A robot parks its tool by sliding it sideways into this holder and letting go. Datum: rack centre x = 0, holder's middle y = 0.
- Screwed to a deck by four M5 at x = 81 and 117, y = ±27. The deck ends at x = 130; a cover stands at x = 70.
- The tool hangs at x = 189 by a 64 mm ring. Two side slots in the ring, 4 mm high, leave a neck 57 mm wide.
- Spring balls of 3 mm stand 0.8 mm out of the neck's sides at x = 193.8 and must click home.
- The arm may arrive up to 1.5 mm high or low.
- Air fittings pass beside the tool, 10 mm above the face it hangs on.
- Four studs with 3 mm shanks press in at x = 173 and 205, y = ±40.
- Load: 20 N of tool and a 50 N push.
- The sliding faces wear; a coating would rub off.
- 16,000 a year.

The ring's slots are 4 mm high and the arm may come in 1.5 mm high, which leaves 2.5 mm for the sheet. Stainless 304 needs no coating where the tool slides.

Flat prongs of that thickness would be springy, so both long edges are bent up. Even where the edge is lowest, a prong's section has about 620 mm⁴ against 29 flat, some twenty times as stiff. The edges are 17 mm high over the deck and drop to 11 mm beside the tool. There they stand 8.5 mm above the hanging face, under the air fittings.

The opening is 57.6 mm wide, 0.3 mm clear of the neck on each side, and flares by 2 mm a side at its mouth. It ends at x = 156.5, half a millimetre behind the parked ring. A 15° ramp ground on the tips lifts a low tool by 1.5 mm. V-notches at x = 193.8 catch the balls.

At 16,000 a year the part is blanked and bent in dies.

CAD program (CadQuery, mm):

```python
"""Fork."""

from math import cos, radians, tan
import cadquery as cq

CLEAR = {3: 3.4, 4: 4.5, 5: 5.5, 6: 6.6, 8: 8.5}


class TOOL_RING:
    neck = 57


class DETENT:  # two ball plungers in each tool ring click into notches of the fork
    ball = 3
    proud = 0.8
    x = 4.8
    flank = 35


class FORK:
    root = 71
    tip = 221
    w = 102
    t = 2.5
    high = 17
    low = 11
    corner = 4
    taper = (135, 185)
    slot = 57.6
    slot_x = 156.5
    slot_r = 14
    mouth = (6, 2)
    bevel = (15, 1, 42)
    screw_x = (81, 117)
    screw_y = 27


class FORK_STUD:  # two on each side of the tool
    shank = 3
    pitch = (32, 80)


TOOL_X = 189


def lean(depth, angle):
    return depth * tan(radians(angle))


FORK_SCREWS = [(x, side * FORK.screw_y) for x in FORK.screw_x for side in (-1, 1)]


def fork_cutouts():
    slot = (
        cq.Workplane("XY", origin=(FORK.slot_x, 0, 0))
        .box(FORK.tip, FORK.slot, FORK.t, centered=(False, True, False))
        .edges("|Z")
        .fillet(FORK.slot_r)
    )
    half, (long, wide) = FORK.slot / 2, FORK.mouth
    mouth = (
        cq.Workplane("XY")
        .polyline([(FORK.tip - long, -half), (FORK.tip, -half - wide), (FORK.tip, half + wide), (FORK.tip - long, half)])
        .close()
        .extrude(FORK.t)
    )
    notch = TOOL_RING.neck / 2 + DETENT.proud + DETENT.ball / 2 * (1 / cos(radians(DETENT.flank)) - 1)
    x, reach = TOOL_X + DETENT.x, lean(notch - half, 90 - DETENT.flank)
    notches = (
        cq.Workplane("XY")
        .polyline([(x - reach, -half), (x, -notch), (x + reach, -half), (x + reach, half), (x, notch), (x - reach, half)])
        .close()
        .extrude(FORK.t)
    )
    screws = cq.Workplane("XY").pushPoints(FORK_SCREWS).circle(CLEAR[5] / 2).extrude(FORK.t)
    studs = (
        cq.Workplane("XY", origin=(TOOL_X, 0, 0))
        .rarray(*FORK_STUD.pitch, 2, 2)
        .circle(FORK_STUD.shank / 2)
        .extrude(FORK.t)
    )
    return slot.union(mouth).union(notches).union(screws).union(studs)


length = FORK.tip - FORK.root
channel = (
    cq.Workplane("XY", origin=(FORK.root, 0, FORK.t))
    .box(length, FORK.w - 2 * FORK.t, 3 * FORK.high, centered=(False, True, False))
    .edges("|X")
    .fillet(FORK.t)
)
side = (
    cq.Workplane("XZ", origin=(0, FORK.w, 0))
    .polyline([(FORK.root, 0), (FORK.tip, 0), (FORK.tip, FORK.low), (FORK.taper[1], FORK.low), (FORK.taper[0], FORK.high), (FORK.root, FORK.high)])
    .close()
    .extrude(2 * FORK.w)
    .faces(">X")
    .edges(">Z")
    .fillet(FORK.corner)
)
slope, land, half = FORK.bevel
# a ramp on the tips lifts a tool that comes in low
ramp = (
    cq.Workplane("XZ", origin=(0, half, 0))
    .polyline([(FORK.tip, land), (FORK.tip, FORK.t), (FORK.tip - lean(FORK.t - land, 90 - slope), FORK.t)])
    .close()
    .extrude(2 * half)
)

fork = (
    cq.Workplane("XY", origin=(FORK.root, 0, 0))
    .box(length, FORK.w, 4 * FORK.high, centered=(False, True, False))
    .edges("|X")
    .fillet(2 * FORK.t)
    .cut(channel)
    .intersect(side)
    .cut(fork_cutouts())
    .cut(ramp)
)

result = fork
```
